Design the nut that forces a high-pressure tube onto its seat. It slides over the 9.525 mm tube and pushes a collar screwed onto it. The collar is 13.5 mm in diameter and 13.5 mm long, with a 1.7 mm, 45° bevel facing the nut.

The nut screws into a 3/4-16 UNF-2B socket. From the socket's face, the thread is 13.5 mm deep and the floor 15.9 mm. With the tube seated, the collar's front end lies 11.3 to 12.4 mm deep, and at least five threads must hold. With no tube, the collar stands on the floor, and the nut's head must still clear the socket's face.

Tightening takes 95 N m from an inch open spanner and produces up to 45 kN. It works wet, with molybdenum disulphide paste on the thread and bevel. Quantity: 2,000 a year.

The collar has to sit inside the thread, so the wall between them governs. A 13.8 mm recess gives the collar 0.3 mm of play and leaves 1.65 mm to the thread root. That ring is 80 mm², so 45 kN stresses it to about 560 MPa before torsion. 17-4PH stainless aged to 1,000 MPa yield carries this and stands the wet.

The recess ends in a 45° slope that matches the bevel and centres the collar. Its depth leaves the collar 1.8 mm proud of the 15 mm shank, so with no tube the head stops 0.9 mm clear of the socket.

The nut is turned from round bar and its flats are milled. The head is 13/16 in, the next spanner size above the thread, and 11 mm long. A 16.8 mm neck behind the thread lies below its root for tool run-out. The 9.7 mm bore slides on the tube.

CAD program (FreeCAD, mm):

```python
"""Gland nut: x = 0 is the underside of the head, not the socket's face; the shank points to +x, into the socket."""

import math

import FreeCAD as App
import Part
from FreeCAD import Vector

INCH = 25.4
CORNER_ANGLE = 30  # on the hexagons' corners, from the end face
FACE_INSET = 0.4  # the round end face lies this far inside the flats
TOOL_R = 0.4  # radius in turned corners
EDGE = 0.3  # edge break
PORT_D = 3 / 4 * INCH
GLAND_AF = 13 / 16 * INCH
HEAD_L = 11
SHANK_L = 15
GLAND_LEAD_IN = 1.1  # 45 degrees, at both ends of the thread
GLAND_NECK_D = 16.8
GLAND_NECK_L = 2.5
GLAND_BORE_D = 9.7  # slides on the tube
RECESS_D = 13.8
COLLAR_D = 13.5
COLLAR_L = 13.5
COLLAR_BEVEL = 1.7  # 45 degree thrust face
COLLAR_PROUD = 1.8  # how far it stands out of the gland
RECESS_END = SHANK_L + COLLAR_PROUD - COLLAR_L + COLLAR_BEVEL + (RECESS_D - COLLAR_D) / 2
SLOPE_END = RECESS_END - (RECESS_D - GLAND_BORE_D) / 2


def polyline(points):
    """Wire through (x, radius) points of a half section."""
    return Part.makePolygon([Vector(x, r, 0) for x, r in points])


def turn(wire):
    """Solid of a closed half section turned about x."""
    return Part.Face(wire).revolve(Vector(0, 0, 0), Vector(1, 0, 0), 360)


def hexagon(af, start, end):
    """Hexagon along x with the corners turned off at both ends."""
    face_r = af / 2 - FACE_INSET
    outer_r = 0.6 * af
    drop = (outer_r - face_r) * math.tan(math.radians(CORNER_ANGLE))
    corner_r = af / 2 / math.cos(math.radians(30))
    corners = [Vector(start, corner_r * math.cos(math.radians(a)), corner_r * math.sin(math.radians(a)))
               for a in range(0, 360, 60)]
    bar = Part.Face(Part.makePolygon(corners + corners[:1])).extrude(Vector(end - start, 0, 0))
    envelope = turn(polyline([(start, 0), (end, 0), (end, face_r), (end - drop, outer_r),
                              (start + drop, outer_r), (start, face_r), (start, 0)]))
    return bar.common(envelope)


head = hexagon(GLAND_AF, -HEAD_L, 0)

# Neck and threaded shank
neck_r = GLAND_NECK_D / 2
outline = polyline([(0, neck_r + TOOL_R), (0, PORT_D / 2), (-HEAD_L, PORT_D / 2),
                    (-HEAD_L, 0), (SHANK_L, 0), (SHANK_L, PORT_D / 2 - GLAND_LEAD_IN),
                    (SHANK_L - GLAND_LEAD_IN, PORT_D / 2), (GLAND_NECK_L + GLAND_LEAD_IN, PORT_D / 2),
                    (GLAND_NECK_L, neck_r), (TOOL_R, neck_r)])
mid = TOOL_R * (1 - math.sqrt(0.5))
neck_corner = Part.Arc(Vector(TOOL_R, neck_r, 0), Vector(mid, neck_r + mid, 0),
                       Vector(0, neck_r + TOOL_R, 0)).toShape()
shank = turn(Part.Wire(outline.Edges + [neck_corner]))
gland = head.fuse(shank).removeSplitter()

# Collar recess, thrust slope and tube bore
bore = turn(polyline([(-HEAD_L, 0), (SHANK_L, 0), (SHANK_L, RECESS_D / 2 + EDGE), (SHANK_L - EDGE, RECESS_D / 2),
                      (RECESS_END, RECESS_D / 2), (SLOPE_END, GLAND_BORE_D / 2),
                      (EDGE - HEAD_L, GLAND_BORE_D / 2), (-HEAD_L, GLAND_BORE_D / 2 + EDGE), (-HEAD_L, 0)]))
gland = gland.cut(bore).removeSplitter()

result = gland
Part.show(result)
```
